A round ram slides 15 mm in an aluminium housing and must not turn. Design the key that is fixed to the ram and runs in the housing's way. Distances are from the ram's axis.

- Ram: a 7 mm round seat, floor at 10, mouth at 11.7, with an M4 thread behind the floor. No screw may reach inside 5.5.
- Way: hard anodised, 11.975 to 11.993 wide when finished, 34 long, corners R3.5, floor at 16, closed by a cover at 24.4. The key's mid-stroke is the way's middle.
- Between ram and way: a slot 9.5 wide and 25 long. Bushes begin 12.4 from its middle, along the stroke.

The torque is 8 N m, at rest only. Total side play in the way should stay under 0.05. The way is greased. Quantity: 400 a year.

The key rubs on hard anodising, so its flats must be hard while the neck stays tough. 16MnCr5 does both: turned, flats milled, head case-hardened, then the flats ground to 11.95 ± 0.005. That gives 0.02 of play at the tightest and 0.048 at the loosest. Flats at 11.94 would have 0.053 in the widest way, which is 0.003 too much.

The head is a 15 mm round with two flats, each 9.1 long and 7.5 deep. It runs from 16.5 to 24, clear of floor and cover, and stops 2 mm short of each end of the way. With contact at 20.25 the force is 8000 / 20.25 = 395 N, or 6 MPa on one flat.

The neck is 6.9, leaving 0.1 in the seat for what hardening moves, and it stays over 1.4 from the bushes. At the seat's floor 395 N × 10.25 mm bends it to 150 MPa around the screw hole. A 0.8 radius eases the corner under the head. An M4 × 14 screw, sunk 4.2, ends at 5.8.

The model, in build123d:

```python
"""Guide key. z = 0 is the neck's end, 10 from the ram's axis; z points away from that axis, and y lies along the stroke."""

from build123d import *

LEAD = 0.5  # chamfer of the head's rim, on the neck's side
SMALL_LEAD = 0.3  # chamfer of the neck's end and of the head's outer rim
COAT_ROOM = 0.04
WAY_W = 12
KEY_PLAY = 0.01  # off the flats, beside the room for the coat; they are ground to ± 0.005
KEY_W = WAY_W - COAT_ROOM - KEY_PLAY
KEY_D, KEY_H, KEY_NECK_D, KEY_NECK_L, KEY_R = 15, 7.5, 7, 6.5, 0.8
KEY_L = KEY_NECK_L + KEY_H
KEY_SEAT_PLAY = 0.1
KEY_SCREW_HOLE = 4.3
KEY_SINK_D = 8.6
KEY_SINK = 4.2
UP = (Align.CENTER, Align.CENTER, Align.MIN)


def turned(outline):
    """The half section of a round piece, from its (diameter, z) corners."""
    with BuildSketch(Plane.XZ) as section:
        with BuildLine():
            Polyline([(d / 2, z) for d, z in outline], close=True)
        make_face()
    return section.sketch


neck = KEY_NECK_D - KEY_SEAT_PLAY
outside = turned([(0, 0), (neck - 2 * SMALL_LEAD, 0), (neck, SMALL_LEAD), (neck, KEY_NECK_L), (KEY_D - 2 * LEAD, KEY_NECK_L), (KEY_D, KEY_NECK_L + LEAD),
                  (KEY_D, KEY_L - SMALL_LEAD), (KEY_D - 2 * SMALL_LEAD, KEY_L), (0, KEY_L)])
with BuildPart() as key:
    revolve(outside, Axis.Z)
    fillet(key.faces().filter_by(Plane.XY).sort_by(Axis.Z)[1].inner_wires()[0].edges(), KEY_R)
    Box(KEY_W, 2 * KEY_D, KEY_L, align=UP, mode=Mode.INTERSECT)
    with Locations((0, 0, KEY_L)):
        CounterBoreHole(KEY_SCREW_HOLE / 2, KEY_SINK_D / 2, KEY_SINK)
    fillet(key.faces().filter_by(Plane.XY).sort_by(Axis.Z)[-2].outer_wire().edges(), KEY_R)

result = key.part
```
